At the bottom of a 16 L pesticide tank, the outlet cap needs something to screw onto. The tank's floor is 4 mm polyethylene with a 40 mm hole, and the joint to it must be permanent and leakproof.

The cap has an M48 x 2 internal thread and reaches 13 mm up from the mouth. It presses on a soft gasket of 36 mm bore and 45 mm outside. A strainer 35.5 mm across passes up through the opening and stands on a rim 38.5 mm across and 1.5 mm thick. The tank stands on 34 mm feet, and cap and valve take 15 mm below the mouth. Pressure is only the liquid's head, about 0.4 m. One per machine, 500 a year.

To weld to the tank it has to be the same plastic, so it is HDPE, spin-welded. At 500 a year I turn it from thick tube rather than pay for a threaded mould.

A 39.9 mm spigot, 3.5 mm long, centres it in the hole while it spins. It should end flush with the inside of the floor, so that no lip holds back liquid. The shoulder outside the spigot, out to 48 mm, is the weld face.

The shoulder has 0.5 mm of stock for the weld to melt. Without it, a spigot as long as the floor is thick would end 0.5 mm proud inside the tank. So the neck is turned 15.5 mm high, and the weld is stopped when 15 mm stands out of the tank: the spigot's end, 19 mm from the mouth, is then flush with the inside of the 4 mm floor.

Once welded, the neck is 15 mm high. The cap reaches 13 mm, so it seats on its gasket before it touches the tank, and cap and valve still clear the ground. The bore is 36 mm.

At the mouth, a recess 39 mm across and 1.5 mm deep takes the strainer's rim flush. The gasket therefore seals on the neck itself, on a ring 3 mm wide.

The model, in build123d:

```python
"""Drain neck, drawn upside down: z points down, out of the tank."""

from build123d import *

TANK_WALL = 4
SUMP_D = 48
SUMP_BORE = 36
SUMP_H = 15  # once welded
SIEVE_RIM = 1.5
WELD_MELT = 0.5  # stock on the shoulder, which melts away in the spin weld


def turned(profile, axis=Axis.Z):
    """The solid of a profile of (radius, length) points, about z or x."""
    points = [(r, 0, h) if axis == Axis.Z else (h, r, 0) for r, h in profile]
    return Solid.revolve(Face(Wire.make_polygon(points)), 360, axis)


def neck_profile(d, bore, high):
    """A threaded neck that is spin-welded to the tank: z = 0 is its mouth, and a spigot centres it. The sieve's rim lies in a recess, so that the gasket seals on the neck itself."""
    r, spigot = d / 2, d / 2 - TANK_WALL - 0.05
    return [(bore / 2, -SIEVE_RIM), (bore / 2 + SIEVE_RIM, -SIEVE_RIM), (bore / 2 + SIEVE_RIM, 0), (r - 1.2, 0), (r, -1.2), (r, -high - WELD_MELT), (spigot, -high - WELD_MELT), (spigot, -high - TANK_WALL), (bore / 2, -high - TANK_WALL)]


with BuildPart() as neck:
    add(turned(neck_profile(SUMP_D, SUMP_BORE, SUMP_H)))

result = neck.part
```
